A sewing machine's handwheel turns on this stud, which also keeps the wheel from coming off. The wheel has a 12 mm bore, 29 mm long, and its hub's outer face is about 21.5 mm across; the stud is fixed in an M8 hole, threaded 14 mm deep, in the flat iron face behind the wheel. The hand pushes with up to 25 N at up to 100 turns a minute, with a drop of oil now and then, and may also lift the 5 kg machine by the handle, as far as 54 mm out from that face; 1,000 studs are needed a year.

The stud must clamp hard against the iron and still leave the wheel free, so it is a shoulder screw. The shoulder is 11.96 mm across, for 0.04 mm of play, and 29.2 mm long, which leaves the hub 0.2 mm of end float however tight the screw is.

The weakest section is the 6.4 mm thread relief. There, lifting with 50 N at 54 mm gives 2,700 / (0.098 x 6.4³) = 105 N/mm², so free-cutting steel is strong enough, and it turns quickly from bar. The M8 thread reaches 12 mm into the 14 mm hole and cannot bottom.

A 22 mm domed head covers the hub's face and holds the wheel on. It has a screwdriver slot and is nickel plated, since it sits in full view.

The part in CadQuery (millimetres):

```python
"""Wheel stud."""

import cadquery as cq

PITCH = {1.6: 0.35, 2: 0.4, 2.5: 0.45, 3: 0.5, 4: 0.7, 5: 0.8, 6: 1, 8: 1.25}
PLAY = 0.04
FLOAT = 0.1
STUD = 12
HUB_LENGTH = 29


def slot(body, depth, width=1.2):
    """A screwdriver slot along y."""
    return body.faces(">Z").workplane().rect(width, 30).cutBlind(-depth)


head = 22
height = 4.5
shoulder = STUD - PLAY
length = HUB_LENGTH + 2 * FLOAT
thread = 8
reach = 12

core, relief = thread - 1.3 * PITCH[thread], 1.1 if thread < 5 else 1.5
screw = (
    cq.Workplane("XY", origin=(0, 0, -reach))
    .circle(thread / 2)
    .extrude(reach - relief)
    .faces("<Z")
    .edges()
    .chamfer(0.6 * PITCH[thread])
    .faces(">Z")
    .workplane()
    .circle(core / 2)
    .extrude(relief)
    .faces(">Z")
    .workplane()
    .circle(shoulder / 2)
    .extrude(length)
    .faces(">Z")
    .workplane()
    .circle(head / 2)
    .extrude(height)
    .faces(">Z")
    .edges()
    .fillet(0.7 * height)
)

result = slot(screw, height / 2)
```
